A camera tilt unit hangs below the upright side wall of a channel in an underwater vehicle. Design the piece that holds it there. Heights count from the tilt axis, which is level and square to the wall.

1. The unit's body, 70 mm across, must pass through the piece. Its 96 mm flange lies against the piece's inner face and has four 5.5 mm holes on an 84 mm circle, at 45° to the upright.
2. The wall is 25 mm plastic, from 65 to 125 mm high. It has two 9 mm holes at 102 mm, 45 mm to each side of the axis. M8 screws reach 8 mm past its outer face, where the piece goes.
3. A shelf meets that face from 65 to 85 mm. It is notched 136 mm wide and 11 mm deep.
4. The piece carries a 36 mm zinc anode on an M5 screw, above the shelf.
5. Load: 15 N·m about the axis, with 200 N aft at the axis.
6. Seawater; 12 a year.

A flat plate does the whole job, since wall and flange lie in one plane. It is milled from 6061 plate, 10 mm thick and 120 mm wide, so it passes the shelf's notch with 1 mm and 8 mm to spare. Tumbling breaks its edges, and it is anodised and painted against the sea, save for a 38 mm spot under the anode, which is masked so that the whole face of the zinc sits on bare metal.

The body goes through a 70.2 mm hole. Four M5 threads round it take the flange's screws, with 4.4 mm of metal between thread and hole. The plate reaches 54 mm below the axis, past the flange, with 36 mm corners.

At the top, two M8 threads take the screws through the wall. The load on them is 15 + 200 × 0.102 = 35 N·m, or about 390 N up or down on each at 90 mm spacing. The anode's M5 thread lies midway between them at 105 mm, so the anode's lower edge clears the shelf by 2 mm.

CAD program (build123d, mm):

```python
"""Tilt cheek. The solid's origin is on the tilt axis, in the inner face, with y up; the constants count heights from 640 mm below the axis."""

import math
from build123d import *

SPINE_TOP = 765
TILT_X = 665
TILT_Z = 640
TILT_PCD = 84
CAN_D = 70
CHEEK_T, CHEEK_W, CHEEK_TOP, CHEEK_SCREWS, CHEEK_ANODE_Z = 10, 60, SPINE_TOP, [(620, 742), (710, 742)], 745
X, Y, Z = Vector(1, 0, 0), Vector(0, 1, 0), Vector(0, 0, 1)
DOWN = (Align.CENTER, Align.CENTER, Align.MAX)


def polar(radius, degrees):
    return radius * math.cos(math.radians(degrees)), radius * math.sin(math.radians(degrees))


def ring(pcd, count, start=0):
    return [polar(pcd / 2, start + 360 * k / count) for k in range(count)]


def facing(point, z=Z, x=None):
    """A place whose z points that way."""
    return Location(Plane(origin=point, x_dir=x or (Y if abs(Vector(z).X) > 0.99 else X), z_dir=z))


def outline(corners, radius=0):
    """A polygon with round corners: (x, y), or (x, y, its own radius)."""
    with BuildSketch() as shape:
        Polygon(*[c[:2] for c in corners], align=None)
        for c in corners:
            if r := c[2] if len(c) > 2 else radius:
                fillet(shape.vertices().sort_by_distance((*c[:2], 0))[0], r)
    return shape.sketch


def drill(places, d, depth):
    with Locations(*places):
        Cylinder(d / 2, depth, align=DOWN, mode=Mode.SUBTRACT)


def on(points, z, way=Z):
    return [facing((x, y, z), way) for x, y in points]


with BuildPart() as p:
    with BuildSketch():
        add(outline([(-CHEEK_W, -54, 36), (CHEEK_W, -54, 36), (CHEEK_W, CHEEK_TOP - TILT_Z), (-CHEEK_W, CHEEK_TOP - TILT_Z)], 8))
        Circle(CAN_D / 2 + 0.1, mode=Mode.SUBTRACT)
    extrude(amount=CHEEK_T)
    drill(on([*ring(TILT_PCD, 4, 45), (0, CHEEK_ANODE_Z - TILT_Z)], CHEEK_T), 5, CHEEK_T)
    drill(on([(x - TILT_X, z - TILT_Z) for x, z in CHEEK_SCREWS], CHEEK_T), 8, CHEEK_T)

result = p.part
```
